- Joins a folding arm to a drone's hull on the right side, front or rear; the two fold opposite ways.
- Datum: the hinge's centre on the arm's centreline, x outward.
- Hull seat: 20 mm bore, 28 deep, mouth at x = -70. From below come an M3 screw at x = -83 and a 3 mm dowel at x = -94. Both stand upright, while the front arm rises 1° outward and the rear one falls 1°. The hinge axis leans 16° from upright, its top toward the drone's nose.
- Arm knuckle: 29 mm across, 15 wide, reaching back to x = -14, with 1.1 mm of spring and washer on each side. Its pins have 7 mm heads, 4 mm off centre.
- Locking sleeve: bore 29.05, from x = -26 to 26. Two lugs at its inner end, 4 mm long, 13.2 mm from the centreline, must slide in, turn 90° and hold. They are 4.8 mm wide at the tip, their flanks spread outward by 17° a side, and they lock anticlockwise as seen from the arm's outer end. A 2 mm O-ring behind it is squeezed to 1.6.
- Cables pass through, in a 10 mm bush at the hull end.
- Load: 40 N upward, 294 mm beyond the hinge.
- 10,000 a year.

Nearly every interface is round and on one centreline, so the stub is turned from bar, then forked on a mill. The 20 mm spigot carries 40 N × 364 mm = 14.6 N m at the hull. With a 10 mm bore that is 20 MPa, so strength is not the limit. I choose 7075-T6 for its hardness, because the sleeve's lugs rub on it at every fold.

The fork opens 17.2 mm: the knuckle plus a spring and washer on each side. Flats 13 mm from the centreline let the lugs pass. Behind them a groove 4.2 mm long lets the lugs turn behind the round lands. Two pressed-in 3 mm pins will stop the turn, so their holes are reamed there. A 34 mm flange backs the O-ring.

The bore widens from 10 to 16 mm toward the hinge, to give the cables room to bend. Screw and dowel holes enter the spigot from both sides, so the same part, turned over, serves front and rear.

The part in CadQuery (millimetres):

```python
"""Right hinge stub."""

import math
import cadquery as cq

X = cq.Vector(1, 0, 0)
Z = cq.Vector(0, 0, 1)
PITCH = {2: 0.4, 2.5: 0.45, 3: 0.5}  # ISO metric coarse threads
SPIGOT_D, SPIGOT_LENGTH, SPIGOT_BORE = 20, 28, 10
SADDLE_IN = 13
REST_IN = 24
DIHEDRAL = 1
STUB_LENGTH = 70
HINGE_LEAN = 16
KNUCKLE_D, KNUCKLE_FLAT, KNUCKLE_GAP = 29, 13, 14
PIN_HEAD_D = 7
PIN_OFFSET = 4
OUTER_CHEEK = 8.6
FORK_END = 9
STUB_D, STUB_FLANGE_D, STUB_BORE = 26, 34, 16
SLEEVE_HALF = 26
SLEEVE_LUG = 4
RING_ROOM = 1.6
LUG_FLANK = 17
STOP_PIN_D, STOP_PIN_ANGLES = 3, (90 - LUG_FLANK, 180 + LUG_FLANK)


def slope(angle):
    return math.tan(math.radians(angle))


def block(x0, x1, y0, y1, z0, z1):
    return cq.Workplane("XY").box(abs(x1 - x0), abs(y1 - y0), abs(z1 - z0)).translate(
        ((x0 + x1) / 2, (y0 + y1) / 2, (z0 + z1) / 2))


def turned(profile):
    """A profile of (radius, x), revolved about the x axis."""
    return cq.Workplane("XZ").polyline([(x, r) for r, x in profile]).close().revolve(360, (0, 0, 0), (1, 0, 0))


def drill(at, along, d, depth, tap=None, tap_depth=0):
    """A drilled, reamed or tapped hole, with the drill's point."""
    r = d / 2
    mouth = [(tap / 2, -0.3), (tap / 2, tap_depth), (r, tap_depth)] if tap else [(r, -0.3)]
    tool = (
        cq.Workplane("XZ")
        .polyline([(0, -0.3), *mouth, (r, depth), (0, depth + r * slope(31))])
        .close()
        .revolve(360, (0, 0, 0), (0, 1, 0))
    )
    place = cq.Location(cq.Plane(at, along.cross(X), along))
    return cq.Workplane(obj=tool.val().moved(place))


def tapped(at, along, size, depth):
    return drill(at, along, round(size - PITCH[size], 2), depth + 3 * PITCH[size], tap=size, tap_depth=depth)


STUB_END = -STUB_LENGTH - SPIGOT_LENGTH
LAND_START = SLEEVE_LUG - SLEEVE_HALF
STUB_PROFILE = [(SPIGOT_D / 2 - 0.6, STUB_END), (SPIGOT_D / 2, STUB_END + 0.6), (SPIGOT_D / 2, 0.3 - STUB_LENGTH), (STUB_D / 2, 0.3 - STUB_LENGTH),
                (STUB_D / 2, -36), (STUB_FLANGE_D / 2, -31), (STUB_FLANGE_D / 2, -SLEEVE_HALF - RING_ROOM), (KNUCKLE_D / 2, -SLEEVE_HALF - RING_ROOM),
                (KNUCKLE_D / 2, FORK_END - 0.6), (KNUCKLE_D / 2 - 0.6, FORK_END)]
STUB_BORE_END = -58
LUG_GROOVE = (-SLEEVE_HALF - 0.2, LAND_START)


def stub_holes():
    lean, dihedral = math.radians(HINGE_LEAN), math.radians(DIHEDRAL)
    upright = cq.Vector(math.sin(dihedral), math.cos(dihedral) * math.sin(lean), -math.cos(dihedral) * math.cos(lean))
    middle, rest = (cq.Vector(-STUB_LENGTH - inward, 0, 0) for inward in (SADDLE_IN, REST_IN))
    holes = []
    for way in (1, -1):
        holes.append(tapped(middle + upright * (way * SPIGOT_D / 2), upright * -way, 3, 6.5))
        holes.append(drill(rest + upright * (way * SPIGOT_D / 2), upright * -way, STOP_PIN_D + 0.02, 6.5))
    holes.append(drill(cq.Vector(0, PIN_OFFSET, KNUCKLE_FLAT), Z * -1, PIN_HEAD_D, 2 * KNUCKLE_FLAT + 2))
    for angle in STOP_PIN_ANGLES:
        a = math.radians(angle)
        outward = cq.Vector(0, math.cos(a), math.sin(a))
        holes.append(drill(X * (sum(LUG_GROOVE) / 2) + outward * KNUCKLE_FLAT, outward * -1, STOP_PIN_D - 0.02, 6))
    return holes


stub = turned([(SPIGOT_BORE / 2, STUB_END), *STUB_PROFILE, (STUB_BORE / 2, FORK_END), (STUB_BORE / 2, STUB_BORE_END),
               (SPIGOT_BORE / 2, STUB_BORE_END - (STUB_BORE - SPIGOT_BORE) / 2 * slope(31))])
groove = (
    cq.Workplane("YZ", origin=(LUG_GROOVE[0], 0, 0))
    .circle((KNUCKLE_D + 1) / 2)
    .circle(KNUCKLE_FLAT)
    .extrude(LUG_GROOVE[1] - LUG_GROOVE[0])
)
stub = stub.cut(groove)
for way in (1, -1):  # flats that let the sleeve's lugs pass
    stub = stub.cut(block(LAND_START - 1, FORK_END, -10, 10, way * KNUCKLE_FLAT, way * KNUCKLE_D))
stub = stub.cut(block(-KNUCKLE_GAP, FORK_END, -KNUCKLE_D, KNUCKLE_D, -OUTER_CHEEK, OUTER_CHEEK))
for hole in stub_holes():
    stub = stub.cut(hole)

result = stub
```
